Two ankle shells are drawn together by 25 mm loop-faced straps, and each strap needs a surface on which its free end holds. Angles count from a line near the middle of the shell that carries this part, negative toward the gap, on a face of 46.6 mm radius at the strap's height. A 4 mm rivet at −38 also anchors the strap's fixed end under the shell. The strap crosses the gap, turns round a bar on the other shell, whose raised frame begins at −105.7 when drawn tight, and comes back over this part to −31. The pull across the gap reaches 70 N, of which the returning end carries half; the closure bears about 0.1 N/mm². With one in front and one behind, 80 a year are needed.

Hook tape 1 mm thick, cut to 25 mm like the strap, gives the returning end its hold. The strap covers its full width, so no hooks are left open at the sides.

It runs from −29 to −100 degrees, about 58 mm. In the tight position the strap overlaps nearly all of that: 56 × 25 × 0.1 = 140 N, against the 35 N that the free end carries. The surplus lets the strap be loosened for a thicker ankle.

The far end reaches past the shell into the gap, but stops 4.6 mm short of the other shell's raised frame, so the two shells can close without pinching it.

One 4.2 mm hole at −38 takes the strap's own rivet. That saves a second fastening, and puts strap and tab on the same anchor. Corners of 3 mm keep the ends from lifting.

CAD program (CadQuery, mm):

```python
"""Upper ankle tab."""

import math
import cadquery as cq

RIVET_HOLE = 4.2

# ankle leg
LEG_RADIUS = 42  # of the shell's inner face at height 0
LEG_TAPER = 4  # half angle

SHELL_T = 3.5
WEBBING_T = 1
RAISED = SHELL_T + WEBBING_T  # the top of ribs, panels, slot frames and hook tabs

# upper ankle strap
STRAP_HEIGHT = 16
STRAP_WIDTH = 25
STRAP_TAB = (-100, -29)  # the angles between which the hook tab lies on the outside
STRAP_RIVETS = (-38,)  # their angles


def polar(radius, angle, z=0):
    return radius * math.cos(math.radians(angle)), radius * math.sin(math.radians(angle)), z


def leg_radius(height):
    return LEG_RADIUS + height * math.tan(math.radians(LEG_TAPER))


def leg_normal(angle):
    return cq.Vector(*polar(math.cos(math.radians(LEG_TAPER)), angle, -math.sin(math.radians(LEG_TAPER))))


def leg_point(angle, height, lift=0):
    return cq.Vector(*polar(leg_radius(height), angle, height)) + leg_normal(angle) * lift


def band(low, high, bottom, top, start, end):
    """A strip round the cone between two lifts, two heights and two angles."""
    section = [leg_point(0, h, lift) for h, lift in ((bottom, low), (bottom, high), (top, high), (top, low))]
    return (
        cq.Workplane("XZ")
        .polyline([(p.x, p.z) for p in section])
        .close()
        .revolve(end - start, (0, 0, 0), (0, 1, 0))
        .rotate((0, 0, 0), (0, 0, 1), start)
    )


def curved_patch(low, high, angles, heights, corner):
    """A rounded rectangle laid round the cone and thickened between two lifts, its edges square to the surface."""
    (first, last), (bottom, top) = angles, heights
    per_degree = math.radians(leg_radius((bottom + top) / 2))
    corners = [(first, bottom), (last, bottom), (last, top), (first, top)]
    outline = cq.Wire.makePolygon([cq.Vector(a * per_degree, h, 0) for a, h in corners], close=True)
    outline = outline.fillet2D(corner, outline.Vertices())
    rim = []
    for edge in outline.Edges():
        steps = 6 + int(edge.Length() / 6)
        points = edge.positions([k / steps for k in range(steps + 1)])
        rails = [
            cq.Edge.makeSpline(
                [leg_point(p.x / per_degree, p.y, lift) for p in points],
                parameters=[float(k) for k in range(steps + 1)],
            )
            for lift in (low - 1, high + 1)
        ]
        rim.append(cq.Face.makeRuledSurface(*rails))
    blank = band(low, high, bottom - 2, top + 2, first - 1, last + 1)
    pieces = blank.val().split(cq.Shell.makeShell(rim)).Solids()
    return cq.Workplane(obj=min(pieces, key=lambda piece: piece.BoundingBox().zlen))


def rivet_hole(angle, height, depth=RAISED + 2):
    mouth = cq.Plane(origin=leg_point(angle, height, -1), normal=leg_normal(angle))
    return cq.Workplane(mouth).circle(RIVET_HOLE / 2).extrude(depth)


def hook_tab():
    heights = STRAP_HEIGHT - STRAP_WIDTH / 2, STRAP_HEIGHT + STRAP_WIDTH / 2
    tab = curved_patch(SHELL_T, RAISED, STRAP_TAB, heights, 3)
    for angle in STRAP_RIVETS:
        tab = tab.cut(rivet_hole(angle, STRAP_HEIGHT))
    return tab


result = hook_tab()
```
